Three control boxes, each 610 mm high, 105 mm deep and at least 495 mm wide, hang on the front of a switchgear row, and each needs a left and a right side wall between 2 mm top and bottom plates. Heights count from the middle, depths forward from the frame. The frame takes 6.3 mm tapping screws at ±260, 12 mm in from the wall's outer face; on the front, M5 hinge screws sit at ±205, 11.5 mm in. The wall also takes two 6.3 mm tapping screws at ±150, depth 52.5, for an end cover, and a 25 mm cable bush at +245, depth 45. At least 450 mm must stay clear between the two walls. A door of up to 8 kg, 490 mm wide, hangs on either one. On a 495 mm box its lock cam turns behind the front flange of the other wall, near mid-height, with its tip 9.5 mm in from that wall's outer face. Yearly need: 3600.

One part for left and right halves the variants, so every hole pattern is symmetrical about mid-height. The price is a second 25 mm cable hole at -245.

The wall is a channel of 2 mm DC01, laser cut and bent: a web 105 mm deep and 606 mm high, which fits between the top and bottom plates, with 20 mm flanges front and rear. That leaves 495 - 40 = 455 mm clear.

The rear flange has 7 mm holes for the frame screws. The front flange has 8 mm holes in line with them, so a long 1/4 inch bit, 7.3 mm across its corners, reaches straight through; the 8 mm blade of a No. 3 cross-head screwdriver doesn't once the holes are coated. The same flange gives the lock cam 20 - 9.5 = 10.5 mm of hold. Hinge screws pass 5.5 mm holes, and the end cover's screws cut into 5 mm pilots.

The door pulls on its upper hinge with 8 × 9.81 × 245/410 = 47 N, which is little for this flange. After welding, the box is powder coated. Left as the laser cuts them, the edges would be sharp, and hands reach into the box past the flanges: the edges of the outline and of the 25 mm holes are broken by 0.3 mm on both sides, before the wall is bent and coated.

CAD program (build123d, mm):

```python
"""Box side. The origin is the middle of the rear edge of the outer face; turned over it serves on the right."""

from build123d import *

NARROW = 500
HEIGHT = 1850
T = 2  # sheet; every bend has an inside radius of one thickness
EDGE_BREAK = 0.3  # on the cut edges that hands meet, made before bending
SEAM = 5  # between neighbouring frames, room for the rivet heads
BOX_Z = 1240
SCREW_HOLE = 7
SCREW_PILOT = 5
BOX_D, BOX_RIM = 105, 20
DOOR_IN = 5
HINGE_Z = (1340, 1750)
HINGE_SCREW = 9
GROMMET_HOLE = 25
PASSAGE_Y, PASSAGE_Z = -45, 1790  # from box to box
X, Y, Z = Vector(1, 0, 0), Vector(0, 1, 0), Vector(0, 0, 1)
DOWN = (Align.CENTER, Align.CENTER, Align.MAX)
CUT = Mode.SUBTRACT


def at(x, y, z, way=Z, along=None):
    """A place whose z axis points one way and whose x axis lies along another."""
    return Location(Plane((x, y, z), x_dir=along or (Y if abs(way.X) > 0.9 else X), z_dir=way))


def half(width):
    """From a panel's middle to the outside of its side wall."""
    return (width - SEAM) / 2


def holes(places, d, depth=3 * T, datum=(0, 0, 0)):
    """Holes that run back from each place; datum is where the piece's origin lies among them."""
    with Locations(*[Pos(-Vector(datum)) * place for place in places]):
        Cylinder(d / 2, depth, align=DOWN, mode=CUT)


def outline(*corners):
    """A sketch through corners (x, y), or (x, y, radius) where they are rounded."""
    with BuildSketch(mode=Mode.PRIVATE) as shape:
        Polygon(*[corner[:2] for corner in corners], align=None)
        for x, y, *radius in corners:
            if radius:
                fillet(shape.vertices().sort_by_distance((x, y, 0))[0], radius[0])
    return shape.sketch


def prism(sketch, length, plane=Plane.XY, mode=Mode.ADD):
    extrude(plane * sketch, length, dir=plane.z_dir, mode=mode)


def tray(plane, x, y, t=T, left=0, right=0, low=0, high=0):
    """A sheet with its outer face on the plane and flanges folded up along the normal; all sizes are outside sizes.

    A flange is its height, or (height, set back at the lesser end, set back at the greater end).
    """
    x0, x1, y0, y1 = x[0] + 2 * t * bool(left), x[1] - 2 * t * bool(right), y[0] + 2 * t * bool(low), y[1] - 2 * t * bool(high)
    prism(outline((x0, y0), (x1, y0), (x1, y1), (x0, y1)), t, plane)
    for flange, root, out, along, length in (
        (left, (x0, y0), -plane.x_dir, plane.y_dir, y1 - y0),
        (right, (x1, y0), plane.x_dir, plane.y_dir, y1 - y0),
        (low, (x0, y0), -plane.y_dir, plane.x_dir, x1 - x0),
        (high, (x0, y1), plane.y_dir, plane.x_dir, x1 - x0),
    ):
        if flange:
            leg, first, last = flange if isinstance(flange, tuple) else (flange, 0, 0)
            with BuildSketch(Plane(plane.from_local_coords(root) + along * first, out, out.cross(plane.z_dir)), mode=Mode.PRIVATE) as section:
                with BuildLine():
                    RadiusArc((0, 0), (2 * t, 2 * t), -2 * t)
                    Polyline((2 * t, 2 * t), (2 * t, leg), (t, leg), (t, 2 * t))
                    RadiusArc((t, 2 * t), (0, t), t)
                    Line((0, t), (0, 0))
                make_face()
            extrude(section.sketch, length - first - last, dir=along)


def deburred(sheet):
    """A sheet chamfered on both sides of its outline and cable holes; the small holes take screws and their driver."""
    with BuildPart() as skin:
        add(sheet)
        cuts = skin.faces().filter_by(lambda face: 2 * face.area < T * face.outer_wire().length)
        sides = cuts.filter_by(GeomType.PLANE).edges().filter_by(lambda edge: edge.length > 3 * T)
        rounds = cuts.edges().filter_by(GeomType.CIRCLE).filter_by(lambda edge: 2 * edge.radius > GROMMET_HOLE - 1)
        chamfer((sides + rounds).sort_by(SortBy.LENGTH), EDGE_BREAK)
    return skin.part


BOX_SCREW_Z = (1285, 1805)
BOX_END_SCREWS = [(-BOX_D / 2, (BOX_Z + HEIGHT) / 2 + z) for z in (-150, 150)]


def wall_spots(width, spots, sides=(-1, 1)):
    return [at(side * half(width), y, z, X * side) for side in sides for y, z in spots]


def post_spots(width, inward, heights, y, way=-Y):
    return [at(side * (half(width) - x), y, z, way) for side in (-1, 1) for x in inward for z in heights]


def box_screws(width):
    return post_spots(width, [12], BOX_SCREW_Z, -T)


middle, reach, hinge = (BOX_Z + HEIGHT) / 2, (HEIGHT - BOX_Z) / 2 - T, DOOR_IN - SEAM / 2 + HINGE_SCREW
datum = (-half(NARROW), 0, middle)
with BuildPart() as side:
    tray(Plane.YZ, (-BOX_D, 0), (-reach, reach), T, BOX_RIM, BOX_RIM)
    holes(box_screws(NARROW), SCREW_HOLE, datum=datum)
    holes([Pos(0, T - BOX_D) * place for place in box_screws(NARROW)], 8, datum=datum)  # way for the driver
    holes(post_spots(NARROW, [hinge], HINGE_Z, -BOX_D), 5.5, datum=datum)
    holes(wall_spots(NARROW, BOX_END_SCREWS), SCREW_PILOT, datum=datum)
    holes(wall_spots(NARROW, [(PASSAGE_Y, z) for z in (PASSAGE_Z, 2 * middle - PASSAGE_Z)]), GROMMET_HOLE, datum=datum)

result = deburred(side.part)
```
